A sorting robot carries one parcel of up to 5 kg, with a base from 120 x 120 to 280 x 220 mm, on this tray and tips it off to the right by 50°; parcels with a friction of 0.6 must slide, yet stay aboard when the robot brakes at 3.5 m/s² along X. Taking the robot's centreline at the top face of the tray's metal carrier as datum (X ahead, Y left), the carrier has M5 clearance holes at X 62 and 122, Y -60 and 20, over threads below, and its frame of 24 mm bars spans X -135 to 134 and Y ±90. Level, the tray also rests on four 13 mm rubber tips at (±187, ±58), 2 mm above the datum; the body's roof is 11 mm below it, the rim may rise 80 mm above it, everything must turn within a 540 mm circle, and 2,000 trays are needed a year.

Braking acts along X and discharge along Y, so the two needs separate. The ends rise to 52 mm peaks, while the sides stay at 18 mm.

On the right the wall becomes a 22° ramp. Tipped 50°, it falls only 28°, good for a friction of 0.53, so five ribs at 16° carry the parcel out at 34°, good for 0.68. Their 52 mm pitch puts two under the smallest parcel.

The dished form with its rounded rim suits injection moulding in ABS, with a 3 mm wall. Ribs and a skirt 6 mm deep stiffen the floor from below. They are cut back to 2 mm over the carrier, so that they bear on it, and the skirt opens at each rubber tip.

The four screw holes are 7.92 mm, for pressed 8 mm metal sleeves. The screws then clamp metal to metal and don't loosen as the plastic creeps.

CAD program (CadQuery, mm):

```python
"""Tray. X and Y run from the robot's centreline; Z counts from the ground, so the carrier's top face lies at Z 143."""

import math
import cadquery as cq

SINK = {4: 9.2, 5: 11.4}  # countersinks for ISO 10642
POST_X = 187
POST_Y = 58
ARM_XS = (62, 122)
TRAY_LENGTH, TRAY_WIDTH, TRAY_END_R, TRAY_CORNER_R = 394, 312, 225, 76  # the line that its walls rise from
TRAY_Z, TRAY_WALL = 148, 3
SIDE_RISE, SIDE_FLARE = 18, 19  # the low sides
RAMP_IN = 25  # on the right the wall starts so much further in, as a straight ramp of 22 degrees
RAMP_RIBS, RAMP_RIB_PITCH, RAMP_RIB_L, RAMP_RIB_T = 5, 52, 64, 2.4  # parcels slide out on these, at 16 degrees to the floor
PEAK_RISE, PEAK_FLARE, PEAK_HALF_W = 52, 40, 138  # the two peaked ends
RIM_LAND, TRAY_BLEND = 1.8, 0.1  # the floor sweeps into the walls over this share of their height
SKIRT_H, SKIRT_T, SKIRT_GAP = 6, 2, 26  # rib round the underside, with a gap at each rubber tip
TRAY_SCREW_YS = (-60, 20)
TRAY_SCREWS = [(x, y) for x in ARM_XS for y in TRAY_SCREW_YS]
SLEEVE_D = 8
SLEEVE_PRESS = 0.08
TRAY_PAD_D, TRAY_PAD_H, TRAY_SPRUE_D = 12, 2, 5
TRAY_RIB_T, TRAY_RIB_XS, TRAY_RIB_YS = 1.8, (-150, -90, -30, 30, 92, 150), (-95, -20, 35, 95)
CARRIER_BAR = 24
CARRIER_R = 8
CARRIER_X0 = -123
CARRIER_KNEE_X = -50
CARRIER_Y = 78


def at_z(z, wire):
    return wire.moved(cq.Location((0, 0, z)))


def drafted(wire, height, taper):
    """A solid that stands on a closed line and draws in on its way up, by the taper in degrees."""
    top = wire.offset2D(-height * math.tan(math.radians(taper)), "intersection")[0]
    return cq.Solid.makeLoft([wire, at_z(height, top)])


def corner_centre(side):
    """Centre of the round corner between an arched end and a straight side at this distance from the centreline."""
    y = side - TRAY_CORNER_R
    return TRAY_LENGTH / 2 - TRAY_END_R + math.sqrt((TRAY_END_R - TRAY_CORNER_R) ** 2 - y**2), y


def tray_floor(inset=0.0):
    """Straight sides, arched ends and round corners, set in evenly from the given sizes; the right side lies further in."""
    middle, reach = TRAY_LENGTH / 2 - TRAY_END_R, (TRAY_END_R - inset) / (TRAY_END_R - TRAY_CORNER_R)
    left_x, left_y = corner_centre(TRAY_WIDTH / 2)
    right_x, right_y = corner_centre(TRAY_WIDTH / 2 - RAMP_IN)
    left, right = TRAY_WIDTH / 2 - inset, RAMP_IN + inset - TRAY_WIDTH / 2
    # where the arched ends pass into the corners
    left_end = (middle + (left_x - middle) * reach, left_y * reach)
    right_end = (middle + (right_x - middle) * reach, -right_y * reach)
    return (
        cq.Workplane()
        .moveTo(*right_end)
        .threePointArc((TRAY_LENGTH / 2 - inset, 0), left_end)
        .tangentArcPoint((left_x, left), relative=False)
        .lineTo(-left_x, left)
        .tangentArcPoint((-left_end[0], left_end[1]), relative=False)
        .threePointArc((inset - TRAY_LENGTH / 2, 0), (-right_end[0], right_end[1]))
        .tangentArcPoint((-right_x, right), relative=False)
        .lineTo(right_x, right)
        .tangentArcPoint(right_end, relative=False)
        .close()
        .val()
    )


def tray_stations():
    """Round the tray: the wall's foot, the rim over it, the way outward, and how far the wall there is the ramp."""
    stations, power = [], math.log(PEAK_FLARE / SIDE_FLARE) / math.log(PEAK_RISE / SIDE_RISE)
    middle, reach = TRAY_LENGTH / 2 - TRAY_END_R, TRAY_END_R - TRAY_CORNER_R
    corner_x, corner_y = corner_centre(TRAY_WIDTH / 2)
    ramp_x, ramp_y = corner_centre(TRAY_WIDTH / 2 - RAMP_IN)
    turn = math.asin(corner_y / reach)
    arch, bend = TRAY_END_R * turn, TRAY_CORNER_R * (math.pi / 2 - turn)
    for k in range(64):
        # the place in one quarter of the line: on the arched end, the corner or the straight side
        run = (16 - abs(k % 32 - 16)) / 16 * (arch + bend + corner_x)
        if run < arch:
            angle = run / TRAY_END_R
            x, y = middle + TRAY_END_R * math.cos(angle), TRAY_END_R * math.sin(angle)
        else:
            angle = min(turn + (run - arch) / TRAY_CORNER_R, math.pi / 2)
            x = corner_x + TRAY_CORNER_R * math.cos(angle) - max(run - arch - bend, 0)
            y = corner_y + TRAY_CORNER_R * math.sin(angle)
        foot_x, foot_y = x, y
        if k > 32 and y * reach > ramp_y * TRAY_END_R:  # the nearest point on the ramp's foot
            dx, dy = max(x - ramp_x, 0), y - ramp_y
            foot_x = min(x, ramp_x) + TRAY_CORNER_R * dx / math.hypot(dx, dy)
            foot_y = ramp_y + TRAY_CORNER_R * dy / math.hypot(dx, dy)
        along, across = (1 if k < 16 or k > 48 else -1), (1 if k < 32 else -1)
        point, foot = cq.Vector(along * x, across * y, 0), cq.Vector(along * foot_x, across * foot_y, 0)
        way = cq.Vector(along * math.cos(angle), across * math.sin(angle), 0)
        rise = SIDE_RISE + (PEAK_RISE - SIDE_RISE) * (1 + math.cos(math.pi * min(y / PEAK_HALF_W, 1))) / 2
        rim = point + way * (SIDE_FLARE * (rise / SIDE_RISE) ** power) + cq.Vector(0, 0, rise)
        stations.append((foot, rim, way, (foot - point).Length / RAMP_IN))
    return stations


TRAY_STATIONS = tray_stations()


def wall_points(share, out=0.0, up=0.0):
    """Points round the inside of the tray's wall at a share of its height, moved out and up. The wall is hollow, but for the ramp."""
    points = []
    for foot, rim, way, ramp in TRAY_STATIONS:
        flare = cq.Vector(rim.x - foot.x, rim.y - foot.y, 0) * (share * (1 + 0.25 * (1 - ramp) * (1 - share)))
        points.append(foot + flare + way * out + cq.Vector(0, 0, TRAY_Z + rim.z * share + up))
    return points


def closed_curve(points):
    edge = cq.Edge.makeSpline(points, periodic=True, parameters=[float(k) for k in range(len(points) + 1)])
    return cq.Wire.assembleEdges([edge])


def tray_ring(share, out=0.0, up=0.0):
    return closed_curve(wall_points(share, out, up))


def floor_blend():
    """Three curves across the blend: on the floor, in its middle and on the wall."""
    rows = []
    for foot, wall, (_, _, way, _) in zip(wall_points(0), wall_points(TRAY_BLEND), TRAY_STATIONS):
        floor = foot - way * (wall - foot).Length
        rows.append((floor, (floor + foot * 2 + wall) * 0.25, wall))
    return [closed_curve(list(points)) for points in zip(*rows)]


def skin(curves, ruled=False):
    """The faces through a row of closed curves, without flat ends."""
    return [face for face in cq.Solid.makeLoft(curves, ruled).Faces() if face.geomType() != "PLANE"]


def tray_skins():
    """The faces of the dish above and below the widest line of its rim."""
    widest, blend = tray_ring(1, 3.2, -0.6), floor_blend()
    inside = [blend[-1], *[tray_ring(share) for share in (0.4, 0.7, 1)]]
    bead = [inside[-1], tray_ring(1, 1.3, 0.6), tray_ring(1, 2.6, 0.3), widest]
    outside = [tray_ring(0, 1.2, -TRAY_WALL), tray_ring(0.33, 2, -2.5), tray_ring(0.67, 2.6, -2.4), tray_ring(1, 3.12, -0.6 - RIM_LAND)]
    above = [cq.Face.makeFromWires(blend[0]), *skin(blend), *skin(inside), *skin(bead)]
    below = [cq.Face.makeFromWires(outside[0]), *skin(outside), *skin([outside[-1], widest], ruled=True)]
    return above, below


def ramp_ribs():
    rim, foot = -TRAY_WIDTH / 2 - SIDE_FLARE, RAMP_IN - TRAY_WIDTH / 2
    rib = (
        cq.Workplane("YZ", origin=(-RAMP_RIB_T, 0, 0))  # it runs out just under the rim
        .polyline([
            (rim + RAMP_RIB_L, TRAY_Z - 0.5),
            (rim, TRAY_Z + SIDE_RISE - 0.5),
            (rim, TRAY_Z + SIDE_RISE - 1),
            (foot, TRAY_Z - 1),
            (rim + RAMP_RIB_L, TRAY_Z - 1),
        ])
        .close()
        .extrude(2 * RAMP_RIB_T)
        .intersect(
            cq.Workplane(origin=(0, 0, TRAY_Z - 1))
            .rect(RAMP_RIB_T, 2 * TRAY_WIDTH)
            .extrude(SIDE_RISE + 1, taper=1)
        )
        .val()
    )
    return cq.Workplane().rarray(RAMP_RIB_PITCH, 1, RAMP_RIBS, 1).eachpoint(lambda loc: rib.moved(loc))


def carrier_outline(grow=0.0):
    """The metal carrier: a frame that takes the four screws and widens behind them. Its outside comes first, then its two openings."""
    (rear, front), (right, left), bar = ARM_XS, TRAY_SCREW_YS, CARRIER_BAR / 2 + grow
    neck = rear - bar
    side, back = CARRIER_Y + bar, CARRIER_X0 - bar
    outside = [(front + bar, right - bar), (front + bar, left + bar), (neck, left + bar), (CARRIER_KNEE_X, side), (back, side), (back, -side), (CARRIER_KNEE_X, -side), (neck, right - bar)]
    side, back = CARRIER_Y - bar, CARRIER_X0 + bar
    behind = [(neck, left - bar), (CARRIER_KNEE_X, side), (back, side), (back, -side), (CARRIER_KNEE_X, -side), (neck, right + bar)]
    between = [(front - bar, right + bar), (front - bar, left - bar), (rear + bar, left - bar), (rear + bar, right + bar)]
    loops = [cq.Wire.makePolygon([cq.Vector(x, y, 0) for x, y in points], close=True) for points in (outside, behind, between)]
    return [loop.fillet2D(CARRIER_R, loop.Vertices()) for loop in loops]


def tray_ribs():
    """Skirt, ribs and screw pads under the tray."""
    under = TRAY_Z - TRAY_WALL
    foot = under - SKIRT_H

    grid = cq.Workplane()
    wide = TRAY_RIB_T / 2
    narrow = wide - (SKIRT_H + 1) * math.tan(math.radians(1))
    for plane, origin, places in (
        ("XZ", (0, TRAY_LENGTH / 2, 0), TRAY_RIB_XS),
        ("YZ", (-TRAY_LENGTH / 2, 0, 0), TRAY_RIB_YS),
    ):
        bars = cq.Workplane(plane, origin=origin)
        for place in places:
            bars = bars.polyline([
                (place - narrow, foot),
                (place + narrow, foot),
                (place + wide, under + 1),
                (place - wide, under + 1),
            ]).close()
        grid = grid.union(bars.extrude(TRAY_LENGTH))
    grid = grid.intersect(
        cq.Solid.extrudeLinear(at_z(foot, tray_floor(SKIRT_T / 2)), [], cq.Vector(0, 0, SKIRT_H + 1))
    )

    gaps = (
        cq.Workplane(origin=(0, 0, foot))
        .rarray(2 * POST_X, 2 * POST_Y, 2, 2)
        .rect(2 * SKIRT_GAP, SKIRT_GAP)
        .extrude(SKIRT_H + 1, taper=2)
    )
    outside, *openings = [at_z(foot, loop) for loop in carrier_outline(1)]
    carrier = drafted(outside, SKIRT_H - TRAY_PAD_H, 2).cut(
        *[drafted(opening, SKIRT_H - TRAY_PAD_H, -2) for opening in openings]
    )
    pad_r, pad_h = TRAY_PAD_D / 2, TRAY_PAD_H + 1
    pad = cq.Solid.makeCone(pad_r, pad_r + pad_h * math.tan(math.radians(30)), pad_h)
    pads = cq.Workplane(origin=(0, 0, under - TRAY_PAD_H)).pushPoints(TRAY_SCREWS).eachpoint(lambda loc: pad.moved(loc))
    sprue = cq.Solid.makeCone(TRAY_SPRUE_D / 2, TRAY_SPRUE_D / 2 + 0.3, SKIRT_H + 1, cq.Vector(0, 0, foot))

    return (
        cq.Workplane(obj=drafted(at_z(foot, tray_floor()), SKIRT_H + 1, -1))
        .cut(drafted(at_z(foot, tray_floor(SKIRT_T)), SKIRT_H + 1, 1))
        .union(grid)
        .cut(gaps)
        .cut(carrier)  # here the ribs bear on the carrier
        .union(pads)
        .union(sprue)  # root of the sprue
    )


above, below = tray_skins()
dish = cq.Solid.makeSolid(cq.Shell.makeShell(above + below)).fix()
tray = (
    cq.Workplane("XY", origin=(0, 0, TRAY_Z), obj=dish)
    .union(tray_ribs())
    .union(ramp_ribs())
    .pushPoints(TRAY_SCREWS)
    .cskHole(SLEEVE_D - SLEEVE_PRESS, SINK[5], 90, depth=2 * TRAY_WALL)
)

result = tray
```
